Closes a sterile 500 mL strainer cup, so that a pump can draw liquid in through a hose. Datum: the plane where it rests on the cup's sealing ring.

- Ring, elastic: a 1.4 mm wide land at 96.8 mm mean diameter, in the datum plane. A bendable lip, 102.85 mm across when free, stands 2 mm below; it should fold in by 0.25 mm a side. The ring ends 4.5 mm below.
- Hose connector, HDPE, central: shoulder 6.9 mm above the datum. Its shank is 7.4 mm there and 11.5 mm long, narrowing by 0.06 mm per mm. It wants 0.05 mm of interference.
- Liquid stands 11 mm below the datum.
- Suction: 25 kPa; 75 kPa by mistake must not shatter it.
- The hose pushes with 35 N, and pulls sideways with 8 N at 25 mm above the shoulder.
- One hand opens it. Gamma, watery samples, no glue.
- Yearly need: 50,000.

The 75 kPa case sets the plate. Supported on the ring at 48.4 mm radius, with the stress doubled for the centre hole, a 4 mm hub sees about 27 MPa. Polystyrene breaks at 35 to 45 MPa. At 2.4 mm it would see 76 MPa, so the plate is 4 mm at the hub and thins to 2.4 mm at the edge.

It is injection moulded with the gate on the hub, so the melt runs from thick to thin.

The connector's socket hangs 5 mm below the datum, clear of the liquid. That gives the shank about 6 mm of wedged length without a taller lid.

The skirt is 5.5 mm deep, with a 102.4 mm bore just above its flared mouth. Its last 1.6 mm flares by 0.5 mm, so that it folds the ring's lip without catching it. The ceiling is flat where the land bears. The top has a raised rim, three pips, a fourth at the gate, and a shallow field.

The model, in build123d:

```python
"""Lid."""

from build123d import *

EASE = 0.05  # the draft of a short wall, in mm
LEAD_IN = 0.5
LID_R = 52.5
LID_T = 2.4
SKIRT_H = 5.5
SKIRT_WALL = 1.3
HUB_T, HUB_R, CEILING_R = 4, 12, 45  # the plate thickens from the ceiling's flat edge to the hub, to bear three times the suction
LID_RIM_W, LID_RIM_H = 1.6, 0.3
SKIRT_LEAD_H = 1.6
PIP_COUNT, PIP_AT, PIP_R, PIP_H = 3, 39.5, 2.2, 0.3
GATE_AT = 9  # pip for the sprue, on the hub behind the connector
FIELD_W, FIELD_FRONT, FIELD_R, FIELD_CORNER, FIELD_DEPTH = 60, 21, 46.5, 4, 0.2
SOCKET_R, SOCKET_H, SOCKET_BLEND = 4.8, 5, 3  # hangs under the plate, and ends short of the skirt's edge
SHANK_D = 7.4
SHANK_TAPER = 0.06
WEDGE = 0.05
LID_GAP = 4.5
SKIRT_BORE_R = LID_R - SKIRT_WALL


def half_section(*corners):
    """A section to revolve about Z. A corner is (r, z) or (r, z, fillet radius)."""
    with BuildSketch(Plane.XZ) as section:
        Polygon(*[corner[:2] for corner in corners], align=None)
        for r, z, radius in (corner for corner in corners if len(corner) == 3):
            fillet(section.vertices().sort_by_distance((r, z, 0))[0], radius)
    return section.sketch


def socket_r(from_shoulder):
    """Radius of a connector's socket, so far from the seated connector's shoulder."""
    return (SHANK_D - WEDGE - SHANK_TAPER * from_shoulder) / 2


rim_top, rim_in, hub_z = LID_T + LID_RIM_H, LID_R - LID_RIM_W, LID_T - HUB_T
with BuildPart() as lid:
    # The connector's taper socket, plate, skirt and raised rim
    revolve(half_section((socket_r(LID_GAP) + LEAD_IN, LID_T), (socket_r(LID_GAP + LEAD_IN), LID_T - LEAD_IN),
                         (socket_r(LID_GAP + LID_T + SOCKET_H), -SOCKET_H), (SOCKET_R - 4 * EASE, -SOCKET_H),
                         (SOCKET_R, hub_z, SOCKET_BLEND), (HUB_R, hub_z), (CEILING_R, 0), (SKIRT_BORE_R - EASE, 0, 0.6),
                         (SKIRT_BORE_R, SKIRT_LEAD_H - SKIRT_H), (SKIRT_BORE_R + LEAD_IN, -SKIRT_H, 0.3), (LID_R, -SKIRT_H),
                         (LID_R - 3 * EASE, rim_top, 0.7), (rim_in, rim_top), (rim_in - LID_RIM_H, LID_T)), Axis.Z)
    # Pips
    with BuildSketch(Plane.XY.offset(LID_T)):
        with PolarLocations(PIP_AT, PIP_COUNT, start_angle=-90):
            Circle(PIP_R)
        with Locations((0, GATE_AT)):
            Circle(PIP_R)
    extrude(amount=PIP_H, taper=50)
    # Polished field in the frosted top; the frosting itself is not drawn
    with BuildSketch(Plane.XY.offset(LID_T)) as field:
        Circle(FIELD_R)
        with Locations((0, FIELD_FRONT)):
            Rectangle(FIELD_W, FIELD_R, align=(Align.CENTER, Align.MIN), mode=Mode.INTERSECT)
        fillet(field.vertices(), FIELD_CORNER)
    extrude(amount=-FIELD_DEPTH, mode=Mode.SUBTRACT)

result = lid.part
```
